An artificial knee is braked by oil at up to 160 bar, and this body holds it. Heights are from its lower pivot, on the bore's axis. An M27 x 1 end cap seats at 14 and reaches 22; above it a spring-backed 24.9 mm piston, with a nose to 10.7 above its foot, floats 13 mm. The main piston, 24.9 across, works between 61 and 121. A rod gland, 25.97 across with M28 x 1, hangs from 138 to 122. Two rotary valve sleeves, 10 x 15.8, stand 27 behind and 9 to each side, inlets at 58; their motor mount sits at 68 on two M3 screws. M10 x 1 refill and M8 x 1 relief valves, 9 long, join the oil spaces. Two nested springs, 17.8 mm outside, stand at 55.5 and push the main piston up. A 6 x 2.5 O-ring seals each valve's 6 mm stem between sleeve and mount. A 4.5 mm check valve, M6 charging valve, M5 bleed plug, four 4 x 4 mm expander plugs and 3 mm thermistor also go in. It rocks 7 degrees between walls 36.2 apart. 500 yearly.

Every joint between oil passages can leak, so barrel and valve block are one piece of 7075, milled upright, bored from both ends and hard-anodised.

The barrel is 32 mm outside. At 160 bar the 3.5 mm wall round the bore has 16 x (16² + 12.5²) / (16² - 12.5²) = 66 MPa at its inner face, and the 3 mm at the gland's seat 78; 7075-T6 yields near 500. A floor from 46 to 56.5 parts the working oil from the reservoir, and is thick enough to hold the refill and relief valves.

The block is 34 mm wide, so it passes the walls. A gallery drilled beside the barrel brings oil from the rod side, and the barrel bulges only there. Straight drillings from the back link the valves and are plugged.

The rod side's port opens into the 26 mm gland seat, above the piston's 25 mm bore, so the piston's seal never drags over its edge. Lead-ins behind both threads guide the seals in.

The part in FreeCAD (millimetres):

```python
"""Cylinder."""

import math

import FreeCAD as App
import Part
from FreeCAD import Vector

X = Vector(1, 0, 0)
Z = Vector(0, 0, 1)
SIDES = (-1, 1)  # inner and outer side of the leg


def Bore(at, way, d, depth, tap=0, ream=False, sink=0, end="point"):
    return at, way, d, depth, tap, ream, sink, end


PITCH = {2: 0.4, 2.5: 0.45, 3: 0.5, 4: 0.7, 5: 0.8, 6: 1, 8: 1.25}
DRILL_POINT, REAM_STOCK, REAM_RUNOUT = 140, 0.2, 0.6
BORE_D = 25
BARREL_R = 16
BARREL_FOOT = 14
BARREL_TOP = 138
RESERVOIR_TOP, CHAMBER_FOOT, CAP_THREAD_D, GLAND_THREAD_D, THREAD_L, THREAD_RUNOUT = 46, 56.5, 27, 28, 8.5, 1.5
GLAND_SEAT_D, GLAND_SEAT_FOOT = 26, 115.5  # wider than the bore, so that no seal is drawn over the edge of the rod side's port
GALLERY_X, VALVE_X, VALVE_Y, LOBE_R = -15.5, -27, 9, 4.5
BLOCK_R, BLOCK_FOOT, BLOCK_TOP, BLOCK_BACK = 8, 38, 68, -36.5
OUTLET_Z = 43.5
INLET_Z = 58
ROD_PORT_Z = 119
PASSAGE_D = 4
SLEEVE_D = 10
SLEEVE_FOOT = 49
SLEEVE_TOP = 64.8
STEM_SEAT_D = 10.45  # squeezes the stem seal by a tenth, which the motor turns easily
CHECK_D = 4.5
CHECK_FOOT = 47
CHECK_L = 7
REFILL_X = 6.5
REFILL_D = 10
RELIEF_X = -7
RELIEF_D = 8
LEAD_IN = 0.45
MOUNT_SCREWS = [VALVE_X - 3.5, VALVE_X + 3.5]
PROBE_D, PROBE_L = 3, 10  # a thermistor between the two valves, where the oil is heated
PROBE_HOLE = Bore((VALVE_X, 0, BLOCK_FOOT), Z, PROBE_D + 0.1, PROBE_L)
CROSS_DRILLINGS = [  # flexion valve on the inner side, extension valve on the outer
    Bore((BLOCK_BACK, -VALVE_Y, INLET_Z), X, PASSAGE_D, -BLOCK_BACK - 4),
    Bore((BLOCK_BACK, VALVE_Y, INLET_Z), X, PASSAGE_D, GALLERY_X - BLOCK_BACK + 1),
    *(Bore((BLOCK_BACK, s * VALVE_Y, OUTLET_Z), X, PASSAGE_D, -BLOCK_BACK - 4, end="through") for s in SIDES),
]
TO_GALLERY = Vector(GALLERY_X, VALVE_Y, 0).normalize()
PORT_WAY = (TO_GALLERY - Z).normalize()
ROD_PORT = Bore(TO_GALLERY * (GLAND_SEAT_D / 2) + Z * ROD_PORT_Z - PORT_WAY * 2, PORT_WAY, PASSAGE_D, 8.8)  # slants down from the bore's mouth into the gallery
BLEED_DEPTH = 28
GALLERY = [
    Bore((GALLERY_X, VALVE_Y, BARREL_TOP), -Z, 5, BLEED_DEPTH, tap=6.5),
    Bore((GALLERY_X, VALVE_Y, BARREL_TOP - BLEED_DEPTH), -Z, PASSAGE_D, BARREL_TOP - BLEED_DEPTH - INLET_Z),
]
CHECK_MOUTH = (GALLERY_X, VALVE_Y, BARREL_FOOT)
CHECK_HOLES = [
    Bore(CHECK_MOUTH, Z, 6, 10, tap=7.5),
    Bore(CHECK_MOUTH, Z, CHECK_D, CHECK_FOOT + CHECK_L - BARREL_FOOT, end="flat"),
    Bore(CHECK_MOUTH, Z, 3.5, INLET_Z - BARREL_FOOT),
]
VALVE_HOLES = [Bore((VALVE_X, s * VALVE_Y, BLOCK_TOP), -Z, d, BLOCK_TOP - floor, **how) for s in SIDES
               for d, floor, how in ((8, OUTLET_Z, {}), (SLEEVE_D, SLEEVE_FOOT, dict(ream=True, end="flat")), (STEM_SEAT_D, SLEEVE_TOP, dict(sink=11.2, end="flat")))]
MOUNT_TAPS = [Bore((x, 0, BLOCK_TOP), -Z, 3, 10, tap=8) for x in MOUNT_SCREWS]
ASSIST_SEAT = CHAMBER_FOOT - 1
ASSIST_ROOM = (11.8, 18.6)


def post(at, way, d, length, d_end=None):
    """A cylinder, or with d_end a cone, from a point along a way."""
    if d_end is None:
        return Part.makeCylinder(d / 2, length, Vector(at), way)
    return Part.makeCone(d / 2, d_end / 2, length, Vector(at), way)


def tap_drill(d, pitch=None):
    return round(20 * (d - (pitch or PITCH[d])) + 0.01) / 20


def drill(part, holes):
    for at, way, d, depth, tap, ream, sink, end in holes:
        at = Vector(at)
        core, deep = (tap_drill(d), depth) if tap else (d - REAM_STOCK, depth + REAM_RUNOUT) if ream and end == "point" else (d, depth)
        part = part.cut(post(at - way, way, d, 1 + (tap or depth)))
        if deep > (tap or depth):
            part = part.cut(post(at, way, core, deep))
        if end == "point":
            part = part.cut(post(at + way * deep, way, core, core / 2 / math.tan(math.radians(DRILL_POINT / 2)), 0))
        if sink:
            part = part.cut(post(at, way, sink, sink / 2, 0))
    return part


def barrel_outline(block):
    """The cylinder's section: the barrel drawn out to the lobe over its gallery, or to the two of the valve block."""
    lobes = [(BLOCK_BACK + BLOCK_R, s * VALVE_Y, BLOCK_R) for s in reversed(SIDES)] if block else [(GALLERY_X, VALVE_Y, LOBE_R)]
    discs = [(0, 0, BARREL_R)] + lobes  # counterclockwise
    following = discs[1:] + discs[:1]

    def rim(disc, angle):
        x, y, r = disc
        return Vector(x + r * math.cos(angle), y + r * math.sin(angle), 0)

    # direction of the outward normal of each tangent line, from a disc to the following one
    normals = [math.atan2(v - y, u - x) - math.acos((r - q) / math.hypot(u - x, v - y))
               for (x, y, r), (u, v, q) in zip(discs, following)]
    edges = []
    for i, disc in enumerate(discs):
        start, end = normals[i - 1], normals[i]
        middle = start + (end - start) % (2 * math.pi) / 2
        edges.append(Part.Arc(rim(disc, start), rim(disc, middle), rim(disc, end)).toShape())
        edges.append(Part.LineSegment(rim(disc, end), rim(following[i], end)).toShape())
    return Part.Face(Part.Wire(edges))


barrel = barrel_outline(False).translated(Z * BARREL_FOOT).extrude(Z * (BARREL_TOP - BARREL_FOOT))
valve_block = barrel_outline(True).translated(Z * BLOCK_FOOT).extrude(Z * (BLOCK_TOP - BLOCK_FOOT))
cylinder = barrel.fuse(valve_block).removeSplitter()

for mouth, floor, way, thread_d in ((BARREL_TOP, CHAMBER_FOOT, -Z, GLAND_THREAD_D), (BARREL_FOOT, RESERVOIR_TOP, Z, CAP_THREAD_D)):
    for d, depth in ((BORE_D, abs(floor - mouth)), (thread_d - 1, THREAD_L + THREAD_RUNOUT), (thread_d, THREAD_L)):
        cylinder = cylinder.cut(post((0, 0, mouth), way, d, depth))
    cylinder = cylinder.cut(post(Z * mouth + way * (THREAD_L + THREAD_RUNOUT), way, thread_d - 2 + 2 * LEAD_IN, LEAD_IN, thread_d - 2))
cylinder = cylinder.cut(post((0, 0, GLAND_SEAT_FOOT), Z, GLAND_SEAT_D, BARREL_TOP - GLAND_SEAT_FOOT))
cylinder = cylinder.cut(post((0, 0, GLAND_SEAT_FOOT), -Z, BORE_D + 2 * LEAD_IN, LEAD_IN, BORE_D))
cylinder = cylinder.cut(post((0, 0, ASSIST_SEAT), Z, ASSIST_ROOM[1], CHAMBER_FOOT - ASSIST_SEAT))
for x, d in ((REFILL_X, REFILL_D), (RELIEF_X, RELIEF_D)):
    cylinder = cylinder.cut(post((x, 0, RESERVOIR_TOP), Z, d, CHAMBER_FOOT - RESERVOIR_TOP))
cylinder = drill(cylinder, [*VALVE_HOLES, *CHECK_HOLES, *MOUNT_TAPS, *CROSS_DRILLINGS, *GALLERY, ROD_PORT, PROBE_HOLE])

result = cylinder.removeSplitter()
Part.show(result)
```
